A small robot's body rides on its drive frame by two coaxial steel pins, one at each side. This part is the bearing between a pin and the body; 4,000 a year.

The pin is 6 mm in diameter and projects 9 mm inward from the frame's side. Its axis is level and lies 8.5 above two bosses on the body. The bosses are 8 in diameter and have M3 inserts; they stand 13 apart along the robot, one on each side of the pin, and can be reached from above only.

The frame swings 2.1 degrees each way whenever the track is uneven. With someone leaning on one side of the robot, a single pin can carry about 140 N downward from the body. The frame is lowered into the body first, so the bearing must go onto its pin afterwards, from inside. Nobody will oil it, and there is dust about.

The swing is small and slow, and 140 N on 6 x 8 mm of bearing is about 3 MPa. Plain acetal on steel carries that dry, so no separate bush is needed.

The block is cut by laser from 8 mm plate, and its bore and screw holes are drilled in one jig. The thickness leaves almost the whole 9 mm pin in use, with 0.2 between block and frame.

The bore is 6.15, which lets the block slide on by hand once the frame is in place; a 0.3 chamfer leads it onto the pin. Two 3.4 holes run down through the full height of 14.5, one on each side of the pin, so both screws are driven from above. Between each hole and the bore 1.7 mm of material remains. The foot is 21 long and covers both bosses.

The part in CadQuery (millimetres):

```python
"""Pivot block, drawn lying on its side: x runs along the robot, y is up and z runs across it.

The bosses' tops are at y = 15, the pin's axis at x = 43, y = 23.5. Names such as pivot_y and boss_z keep the robot's own axes, y along it and z up.
"""

import cadquery as cq

boss_z, boss_d = 15, 8
m3_clear = 3.4
lead_in = 0.3
pivot_y = 43
pivot_z = 23.5
pivot_d = 6
block_t = 8
block_h = 14.5
block_screw_pitch = 13
block_screw_ys = (pivot_y - block_screw_pitch / 2, pivot_y + block_screw_pitch / 2)
block_bore = pivot_d + 0.15


def block_body():
    """A pivot block's outline, in x and y: a screw passes on each side of the pin."""
    return (
        cq.Workplane("XY", origin=(pivot_y, boss_z, 0))
        .box(block_screw_pitch + boss_d, block_h, block_t, centered=(True, False, False))
        .edges("|Z")
        .fillet(0.5)
    )


block = (
    block_body()
    .copyWorkplane(cq.Workplane("XY", origin=(pivot_y, pivot_z, block_t)))
    .hole(block_bore)
    .edges("%CIRCLE")
    .edges(cq.selectors.RadiusNthSelector(-1))
    .chamfer(lead_in)
    .copyWorkplane(cq.Workplane("XZ", origin=(0, boss_z, block_t / 2)))
    .pushPoints([(y, 0) for y in block_screw_ys])
    .hole(m3_clear)
)

result = block
```
